- A lengthwise side member of a lifting roller deck. It carries a pallet stop and the edges of two sheet covers.
- Datum: deck centre, x to the side, y lengthwise, z above the floor with the deck down.
- End supports butt against it at y = ±890; drive chains run above the front one, just beyond this member's end.
- Covers lie on its top at z = 273. The inner one ends at x = 543, with screws at x = 533, y = 0, ±425 and ±850. The outer one begins at x = 545, with screws at x = 560, y = 0, ±330, ±410 and ±830. Screws are M4.
- Stop guides are welded to its outer face, x = 580, at y = ±285, and the supports of the lower guides to its underside at the same places. The stop actuator's lug is welded to the outer face at y = 0.
- A pallet pushes the stop outward with 1 kN at each guide position, acting at z = 374.
- Keep above z = 210.
- 120 a year.

The stop's push acts well above this member, so it twists the member as well as bending it sideways. A closed tube handles both. I use S355 box tube, 60 wide, 40 high and 4 thick, sawn square at 1,780 mm.

Sideways, 1 kN at 605 mm from each end gives 605 N m and about 60 MPa. The push acts 121 mm above the tube's centre, and that 121 N m of twist adds only about 8 MPa of shear. An open channel would twist far more.

The 60 mm width, from x = 520 to 580, gives both covers a ledge on one flat face, with the gap between them over the tube. The 4 mm wall takes the M4 threads directly, with more than five turns, so the twelve cover screws need no nuts inside a closed section. The holes go through the top wall only.

The part in CadQuery (millimetres):

```python
"""Runner, drawn about the tube's middle, which lies at x = 550, y = 0, z = 253 on the deck.

x here is the deck's y, y here points inward, against the deck's x, and z is up.
"""

import cadquery as cq

RUNNER = (60, 40, 4)
RUNNER_X = 550
RUNNER_END = 890
PAN_SCREW_X, PAN_SCREW_Y = (9, 533), [425 * k for k in range(-2, 3)]
APRON_SCREW_X, APRON_SCREW_Y = 560, (0, 330, 410, 830)


def box_tube(size, length):
    """Box tube along x about its middle."""
    w, h, wall = size
    bore = cq.Workplane("XY").box(length, w - 2 * wall, h - 2 * wall).edges("|X").fillet(wall)
    return cq.Workplane("XY").box(length, w, h).edges("|X").fillet(2 * wall).cut(bore)


APRON_SCREWS = sorted({side * y for y in APRON_SCREW_Y for side in (-1, 1)})

runner = box_tube(RUNNER, 2 * RUNNER_END)
top = cq.Workplane("XY", origin=(0, 0, RUNNER[1] / 2))
for x, row in ((APRON_SCREW_X, APRON_SCREWS), (PAN_SCREW_X[1], PAN_SCREW_Y)):
    runner = (
        runner.copyWorkplane(top)
        .pushPoints([(y, RUNNER_X - x) for y in row])
        .hole(4, 2 * RUNNER[2])
    )

result = runner
```
